This is the upper half of the central column of a vertical feed mixer. Take the top face of the drive ring as zero. The ring is 350 mm across and joins your piece to a lower pipe of 355.6 mm outside diameter. A spiral flight with a 355.9 mm eye carries on from the lower pipe and is welded to yours up to 318 mm.

Ten M16 bolts on a 190 mm circle hold the ring down and are tightened from above, through your piece. A lid closes the top afterwards; feed must not find a level shelf there. The tub's rim is at 930 mm. A jam can put 7,000 N m through the column. Wet, mildly acid feed. 40 a year.

Flight eye and lower pipe call for a 355.6 mm outside diameter, which is a stock pipe size. So this is a length of S355 pipe with an 8 mm wall, sawn square below and at an angle above, then painted with the auger.

Even if the whole 7,000 N m passed through it, the shear would be T / (2πr²t) = 7,000,000 / (2π × 173.8² × 8) = 4.6 MPa. Torque does not decide the wall.

The top is cut at 15°, so the lid slopes. The pipe is 430 mm long on its axis, 382 on the low side and 478 on the high side. The low side still ends 64 mm above the flight, which leaves room for its weld. The 339.6 mm bore gives a socket free access to the ring's bolts.

The part in build123d (millimetres):

```python
"""Auger core. Here z = 0 is the foot of the lower pipe; the drive ring's top face, the brief's zero, lies at z = 555."""

from math import radians, sin, tan
from build123d import *

CORE_D, CORE_WALL, CORE_Z, CORE_H, CORE_SLOPE = 355.6, 8, 615, 985, 15
DRIVE_Z = 1150
DRIVE_RING_T = 20


def outline(points, chamfer=False):
    """A face inside the points; a third number rounds that corner, or chamfers it."""
    corners = []
    for k, point in enumerate(points):
        here, size = Vector(point[:2]), point[2] if len(point) > 2 else 0
        back, on = ((Vector(points[j % len(points)][:2]) - here).normalized() for j in (k - 1, k + 1))
        half = radians(back.get_angle(on)) / 2
        reach = size if chamfer or not size else size / tan(half)
        crown = here + (back + on).normalized() * (size / sin(half) - size) if size and not chamfer else None
        corners.append((here + back * reach, crown, here + on * reach))
    edges = []
    for (start, crown, end), following in zip(corners, corners[1:] + corners[:1]):
        if (end - start).length > 1e-6:
            edges.append(Edge.make_line(start, end) if crown is None else Edge.make_three_point_arc(start, crown, end))
        if (following[0] - end).length > 1e-6:
            edges.append(Edge.make_line(end, following[0]))
    face = Face(Wire(edges))
    return face if face.normal_at().Z > 0 else -face


def pipe_section(d, wall):
    return Face(Wire.make_circle(d / 2), [Wire.make_circle(d / 2 - wall)])


def cut_ends(points, plane, reach=400):
    """Saws a bar to the outline drawn on the plane."""
    extrude(plane * outline(points), reach, both=True, mode=Mode.INTERSECT)


CORE_JOINT = DRIVE_Z + DRIVE_RING_T - CORE_Z

rise = CORE_D * tan(radians(CORE_SLOPE))
with BuildPart() as part:
    extrude(pipe_section(CORE_D, CORE_WALL), CORE_H + rise)
    cut_ends([(-CORE_D, CORE_JOINT), (CORE_D, CORE_JOINT), (CORE_D, CORE_H + rise), (-CORE_D, CORE_H - rise)], Plane.XZ)

result = part.part
```
